This piece joins a coffee pot's lid to its hinge pin, stops the lid at 110° open, and offers the thumb a tail to pull back. Seen from the pin's axis with the lid shut, the lid's top is a dome of 230.8 mm radius that stands 1.5 mm above the axis at 15 mm toward the pot's centre and falls toward the pin at 10°, with a vent 28 mm away to be left open; two fixed cheeks measure 16 mm over their outer faces; the pin has a 3 mm shank and, at one end, a 2.4 mm tenon behind a shoulder; and two fixed heels, 6.5 to 8 mm either side of the middle, offer contact 5.8 mm outward of the axis and 4.1 mm below it. A push on the open lid brings 310 N·mm, and the 50,000 made a year are washed daily.

A single pressing of 1.5 mm stainless steel 304 does all three jobs. It is blanked as a cross; one stroke forms bend, rib, seat and ears, and the ears are pierced in line.

The 15 mm wide foot is coined to the dome and stops short of the vent. Its edge is laser welded all round. The tail rises 35° with the lid shut and passes 4.5 mm from the pin's axis, so at 110° it rests on both heels. It ends 7 mm past the pin, beyond the contact.

Even without its rib, the strip sees 310 / 5.6 = 55 MPa. A harder push could still bend the corners at the ears, where stress gathers.

The ears fold down outside the strip, 16.5 mm apart inside, which leaves 0.25 mm to each cheek. One has a 3.2 mm bore for the shank, the other a 2.5 mm hole for the tenon, so the pin's shoulder bears on it.

The model, in OpenSCAD:

```openscad
// Hinge leaf.

$fn = 96;

WALL = 0.6;  // sheet of body, spout and knob
SHUT = 0.05;  // what springs open again where an edge is rolled shut
BODY_H = 143;
NECK_R = 46;
BEAD_R = 1.2;  // the rim is rolled over until its edge shuts on the shoulder
DOME_R = 230;
LID_T = 0.8;  // bears the leaf's foot at the stop
PIN_X = 55;
PIN_Z = 144.5;
PIN_D = 3;
PIN_PLAY = 0.2;
TENON_D = 2.4;
TENON_PLAY = 0.1;
LEAF_T = 1.5;
LEAF_W = 15;
LEAF_BEND_R = 4;
LEAF_CORNER_R = 0.8;
EAR_R = 4.5;
EAR_FOLD_R = 0.75;  // folded tight, as annealed sheet allows
FOOT_L = 11;
FOOT_SLOPE = 10;
COIN = 0.25;  // the foot is coined to the lid's dome
TAIL_SLOPE = 35;
TAIL_OVER_PIN = 4.5;
TAIL_PAST_PIN = 7;
RIB_R = 3;  // stiffens the bend, and runs out along the tail
RIB_H = 1.6;
RIB_SLOPE = 16;
BORE_R = (PIN_D + PIN_PLAY) / 2;
LEAF_BEND = FOOT_SLOPE + TAIL_SLOPE;
EAR_Y = LEAF_W / 2 + EAR_FOLD_R;
SEAT_R = DOME_R - SHUT - LID_T;  // the underside of the lid's fold, which lies on the rim
DOME_CENTRE = [0, -BEAD_R - sqrt(pow(SEAT_R - BEAD_R, 2) - pow(NECK_R - WALL + BEAD_R, 2))];
DOME_CAP = 3.5;  // half the angle of the dome's cap under the foot
EPS = 0.01;

function polar(length, angle) = length * [cos(angle), sin(angle)];

function arc(centre, r, from, to, steps = 24) =
    [for (i = [0 : steps]) centre + polar(r, from + (to - from) * i / steps)];

// The leaf's underside about the pin, with the tail along x and the foot on the lid's dome.
dome = polar(-PIN_X, -TAIL_SLOPE) + polar(DOME_CENTRE.y + BODY_H - PIN_Z, 90 - TAIL_SLOPE);
seat = dome + polar(DOME_R + LID_T - COIN, 90 - LEAF_BEND);
tip = [TAIL_PAST_PIN, TAIL_OVER_PIN];
knee = [seat.x + (seat.y - TAIL_OVER_PIN) / tan(LEAF_BEND), TAIL_OVER_PIN];
heel = knee - polar(FOOT_L, -LEAF_BEND);
bend_centre = knee + [LEAF_BEND_R * tan(LEAF_BEND / 2), LEAF_BEND_R];

bend = bend_centre + polar(LEAF_BEND_R, -90 - LEAF_BEND / 2);
rib_down = polar(1, -90 - RIB_SLOPE);
rib_origin = bend + rib_down * (RIB_R - RIB_H - LEAF_T);

fold_centre = [LEAF_W / 2, TAIL_OVER_PIN - EAR_FOLD_R];

// A sheet that lies on the leaf's underside; below it if negative.
module sheet(thickness, width = LEAF_W) {
    rotate([90, 0, 0])
        linear_extrude(width, center = true)
            polygon(concat(
                [heel],
                arc(bend_centre, LEAF_BEND_R, -90 - LEAF_BEND, -90),
                [tip, tip + [0, thickness]],
                arc(bend_centre, LEAF_BEND_R - thickness, -90, -90 - LEAF_BEND),
                [heel + polar(thickness, 90 - LEAF_BEND)]
            ));
}

// What is rounded off both corners of an end that faces +x.
module end_corners() {
    for (side = [0, 1])
        mirror([0, side, 0])
            translate([-LEAF_CORNER_R, LEAF_W / 2 - LEAF_CORNER_R, -EPS])
                linear_extrude(LEAF_T + 2 * EPS)
                    difference() {
                        square(LEAF_CORNER_R + EPS);
                        circle(LEAF_CORNER_R);
                    }
}

module foot_and_tail() {
    difference() {
        sheet(LEAF_T);
        translate([tip.x, 0, tip.y])
            end_corners();
        translate([heel.x, 0, heel.y])
            rotate([0, LEAF_BEND, 0])
                mirror([1, 0, 0])
                    end_corners();
    }
}

module rib_cylinder(r) {
    translate([rib_origin.x, 0, rib_origin.y])
        rotate([0, 90 + RIB_SLOPE, 0])
            cylinder(h = 5 * RIB_R, r = r, center = true);
}

module rib() {
    difference() {
        rib_cylinder(RIB_R);
        // trimmed just inside the sheet
        translate([0, 0, EPS])
            sheet(-3 * RIB_R);
    }
}

// The cap of the lid's dome that the foot rests on.
module lid_dome() {
    r = DOME_R + LID_T;
    translate([dome.x, 0, dome.y])
        rotate([0, LEAF_BEND, 0])
            rotate_extrude()
                polygon(concat(
                    [[0, r * cos(DOME_CAP)]],
                    [for (i = [0 : 13]) polar(r, 90 - DOME_CAP * (1 - i / 14))],
                    [[0, r]]
                ));
}

module ear() {
    rotate([90, 0, 90])
        linear_extrude(4 * EAR_R, center = true)
            polygon(concat(
                [[LEAF_W / 2 - EPS, TAIL_OVER_PIN]],
                arc(fold_centre, EAR_FOLD_R, 90, 0),
                [[EAR_Y, -EAR_R - EPS], [EAR_Y + LEAF_T, -EAR_R - EPS]],
                arc(fold_centre, EAR_FOLD_R + LEAF_T, 0, 90),
                [[LEAF_W / 2 - EPS, TAIL_OVER_PIN + LEAF_T]]
            ));
}

module ears() {
    difference() {
        intersection() {
            union() {
                ear();
                mirror([0, 1, 0])
                    ear();
            }
            rotate([90, 0, 0])
                linear_extrude(2 * LEAF_W, center = true)
                    hull() {
                        circle(EAR_R);
                        translate([0, 2 * TAIL_OVER_PIN])
                            circle(EAR_R);
                    }
        }
        rotate([90, 0, 0])
            cylinder(h = 2 * LEAF_W, d = TENON_D + TENON_PLAY, center = true);
        rotate([90, 0, 0])
            cylinder(h = LEAF_W, r = BORE_R);
    }
}

module leaf() {
    difference() {
        union() {
            foot_and_tail();
            rib();
        }
        rib_cylinder(RIB_R - LEAF_T);
        lid_dome();
    }
    ears();
}

leaf();
```
